- Magnet body of a spring-applied brake: its coil pulls a steel plate 0.2 mm back against six springs. Distances rearward from the pole face; angles from X toward Y.
- Coil on a bobbin, 39.8 to 60.2 across and 22 long, 483 ampere-turns hot; two leads leave rearward at radius 27.8, 275°.
- Springs: 6 across, 14.2 long when fitted, 63 N each, on a 69 circle every 60° from 5°.
- Front plates: three M3 screws on the same circle at 95, 215, 335°, reaching 9.2 in.
- Motor housing: centres a 78 rim, with the rear face at 28; three M4 screws at 5, 125, 245°, reaching 8.5 in.
- A 19.5 shaft runs through.
- Motor leads in two sleeves, 5.2 and 3.4 across, pass along the rim near 275°.
- 3,000 yearly.

The body is the magnet's iron path, so it is solid steel. 11SMnPb30 turns quickly from bar, and zinc plating protects it. The rim's groove, pockets and threads follow on the mill.

A ring groove from 39.5 to 60.5, 23 deep, takes the bobbin and leaves it 1 mm below the poles, where the plate can't hit it. Behind it stay 5 mm of steel to close the magnetic path. The 24 bore clears the shaft by 2.25.

The spring pockets are 6.5 across and 14 deep, so a 14.2 spring fills pocket plus air gap. They sit in the outer pole, with 1 mm of steel to the coil groove. Three of them share an angle with the M4 threads from the rear; those holes end 1.8 mm short of the pockets.

A groove of radius 7 in the rim, at 275°, takes the sleeved leads. A 4 mm hole in line with it lets the coil's own leads out.

The model, in CadQuery:

```python
"""Brake body. The pole face is at z = 0."""

import math
import cadquery as cq

LEAD = 0.5  # lead-in chamfer of bores, spigots and seats
SPIGOT_PLAY = 0.04
POINT = 140  # degrees, point of the drills
PITCH = {3: 0.5, 4: 0.7, 5: 0.8, 12: 1.5}  # ISO threads: coarse up to M5, fine for M12
EXIT_ANGLE = 275
TAPPED = 9.5  # depth of the M4 threads
BRAKE_D, BRAKE_BORE, BRAKE_L, BRAKE_PCD = 78, 24, 28, 69
GROOVE_ID, GROOVE_OD, GROOVE_DEPTH = 39.5, 60.5, 23
BRAKE_M = 4
NOTCH_R = 7
NOTCH_AT = 40.5
COUNTER_M = 3
COUNTER_TAPPED = 10.5
SPRING_POCKET_D, SPRING_POCKET = 6.5, 14
COIL_HOLE_D, COIL_HOLE_AT = 4, 27.8
PILLAR_ANGLES = tuple((EXIT_ANGLE - 30 + 120 * k) % 360 for k in range(3))
SPACER_ANGLES = tuple(a - 30 for a in PILLAR_ANGLES)
SPRING_ANGLES = tuple(a + side for a in SPACER_ANGLES for side in (-30, 30))


def tan(degrees):
    return math.tan(math.radians(degrees))


def polar(radius, angle):
    return radius * math.cos(math.radians(angle)), radius * math.sin(math.radians(angle))


def circle_of(pcd, angles):
    return [polar(pcd / 2, a) for a in angles]


def turned(*profile):
    """A solid of revolution from (diameter, z) points."""
    return (
        cq.Workplane("XZ")
        .polyline([(d / 2, z) for d, z in profile])
        .close()
        .revolve(360, (0, 0, 0), (0, 1, 0))
    )


def drill_depth(m, tapped):
    return round(tapped + 3 * PITCH[m], 1)


def tapped(m, depth):
    """A blind thread over its drilled hole, from z = 0 downward."""
    core, deep = m - PITCH[m], drill_depth(m, depth)
    return turned((0, 0), (m, 0), (m, -depth), (core, -depth), (core, -deep), (0, -deep - core / 2 / tan(POINT / 2)))


def from_front(z):
    """A plane for holes that are drilled rearward; mirrored() gives their places on it."""
    return cq.Plane((0, 0, z), (1, 0, 0), (0, 0, -1))


def mirrored(places):
    return [(x, -y) for x, y in places]


pillar_thread = tapped(BRAKE_M, TAPPED).val()
pillar_threads = (
    cq.Workplane("XY", origin=(0, 0, BRAKE_L))
    .pushPoints(circle_of(BRAKE_PCD, PILLAR_ANGLES))
    .eachpoint(lambda loc: pillar_thread.moved(loc), True)
)

counter_thread = tapped(COUNTER_M, COUNTER_TAPPED).val()
counter_threads = (
    cq.Workplane(from_front(0))
    .pushPoints(mirrored(circle_of(BRAKE_PCD, SPACER_ANGLES)))
    .eachpoint(lambda loc: counter_thread.moved(loc), True)
)

body = (
    cq.Workplane("XY")
    .circle((BRAKE_D - SPIGOT_PLAY) / 2)
    .circle(BRAKE_BORE / 2)
    .extrude(BRAKE_L)
    .edges("%CIRCLE")
    .chamfer(LEAD)
    .copyWorkplane(cq.Workplane("XY"))
    .circle(GROOVE_OD / 2)
    .circle(GROOVE_ID / 2)
    .cutBlind(GROOVE_DEPTH)
    .copyWorkplane(cq.Workplane("XY"))
    .pushPoints(circle_of(BRAKE_PCD, SPRING_ANGLES))
    .circle(SPRING_POCKET_D / 2)
    .cutBlind(SPRING_POCKET)
    .cut(pillar_threads)
    .cut(counter_threads)
    .copyWorkplane(cq.Workplane("XY"))
    .pushPoints([polar(COIL_HOLE_AT, EXIT_ANGLE)])
    .circle(COIL_HOLE_D / 2)
    .cutBlind(BRAKE_L)
    .copyWorkplane(cq.Workplane("XY"))
    .pushPoints([polar(NOTCH_AT, EXIT_ANGLE)])
    .circle(NOTCH_R)
    .cutBlind(BRAKE_L)
)

result = body
```
